- Takes the push that resets a motor overload relay, from a rod through the door or from a finger with the door open.
- Datum: the reset stem's axis, and the relay cover's face (z = 0).
- Stem: flat steel, 9.5 mm in x by 1.5 mm in y, ending at z = 29, with a 2 mm cross hole 3.5 mm below its end. The button must stay fast on it.
- Rod: 10 mm in diameter, at (1.25, −1), its end at z = 34.5. The button needs 1.5 mm free below it at rest.
- Motion: 1.5 mm up on a trip, 3.6 mm down to reset, with about 8 N.
- The rod's bracket covers the side toward +x and +y from z = 39 up; a finger comes from −x.
- Near 120 V contacts and the relay's motor terminals, which are bare and carry 480 V.
- 3,000 a year.

Two things push here: a rod almost over the stem and a finger beside it. So the button is a block 26 × 21 mm and 14 mm high. The stem sits near one corner and the free area extends toward the finger's side. The rod lands within 2 mm of the stem's axis, so its push hardly tilts the button.

I compression-mould it in melamine, which is hard and insulates. The stem's slot is 10 mm deep with 0.05 mm a side at its blind end, and 0.14 mm at its mouth, for epoxy, which also fills the stem's cross hole and keys the joint. Above the stem 4 mm of material takes the rod's blows.

Beside the stem the underside is cored to the same 10 mm, which leaves a 4 mm top and outer walls of about 2.5 mm there. The top edges are rounded 1 mm for the finger.

CAD program (FreeCAD, mm):

```python
"""Reset button. The brief's datum (stem's axis, relay cover's face) lies at x = 88.75, y = -40, z = 66 here."""

import math

import FreeCAD as App
import Part
from FreeCAD import Vector

THIN = 1.5
DRAFT = 0.5
BOND = 0.05
BUTTON_X, BUTTON_Y, BUTTON_Z = (70, 96), (-58, -37), (85, 99)
STEM_AT, STEM_W, STEM_Z = (88.75, -40), 9.5, (42, BUTTON_Z[1] - 4)


def rect(u0, u1, v0, v1, z, radius=0):
    """A rectangular wire at height z; its corners are rounded if a radius is given."""
    if not radius:
        return Part.makePolygon([
            Vector(u0, v0, z), Vector(u1, v0, z), Vector(u1, v1, z), Vector(u0, v1, z), Vector(u0, v0, z),
        ])
    arcs = []
    for u, v, start in (
        (u1 - radius, v0 + radius, -90),
        (u1 - radius, v1 - radius, 0),
        (u0 + radius, v1 - radius, 90),
        (u0 + radius, v0 + radius, 180),
    ):
        angles = [math.radians(start + turn) for turn in (0, 45, 90)]
        arcs.append([Vector(u + radius * math.cos(a), v + radius * math.sin(a), z) for a in angles])
    edges = []
    for arc, following in zip(arcs, arcs[1:] + arcs[:1]):
        edges.append(Part.Arc(*arc).toShape())
        edges.append(Part.LineSegment(arc[2], following[0]).toShape())
    return Part.Wire(edges)


def pad(section, start, end, draft=0, radius=0):
    """Extrudes a rectangle (u0, u1, v0, v1) between two heights; draft narrows it toward the end."""
    u0, u1, v0, v1 = section
    inset = abs(end - start) * math.tan(math.radians(draft))
    first = rect(u0, u1, v0, v1, start, radius)
    last = rect(u0 + inset, u1 - inset, v0 + inset, v1 - inset, end, radius - inset if radius else 0)
    return Part.makeLoft([first, last], True, True)


def stem_section(play):
    x, y = STEM_AT
    return x - STEM_W / 2 - play, x + STEM_W / 2 + play, y - THIN / 2 - play, y + THIN / 2 + play


button = pad((*BUTTON_X, *BUTTON_Y), *BUTTON_Z, draft=DRAFT, radius=1.5)
top_edges = [e for e in button.Edges if abs(e.CenterOfMass.z - BUTTON_Z[1]) < 1e-3]
button = button.makeFillet(1, top_edges)
button = button.cut(pad(stem_section(BOND), STEM_Z[1], BUTTON_Z[0], draft=-DRAFT))
pocket = (BUTTON_X[0] + 2.5, BUTTON_X[1] - 2.5, BUTTON_Y[0] + 2.5, STEM_AT[1] - 3.5)
button = button.cut(pad(pocket, BUTTON_Z[0], BUTTON_Z[1] - 4, draft=DRAFT, radius=1))

result = button
Part.show(result)
```
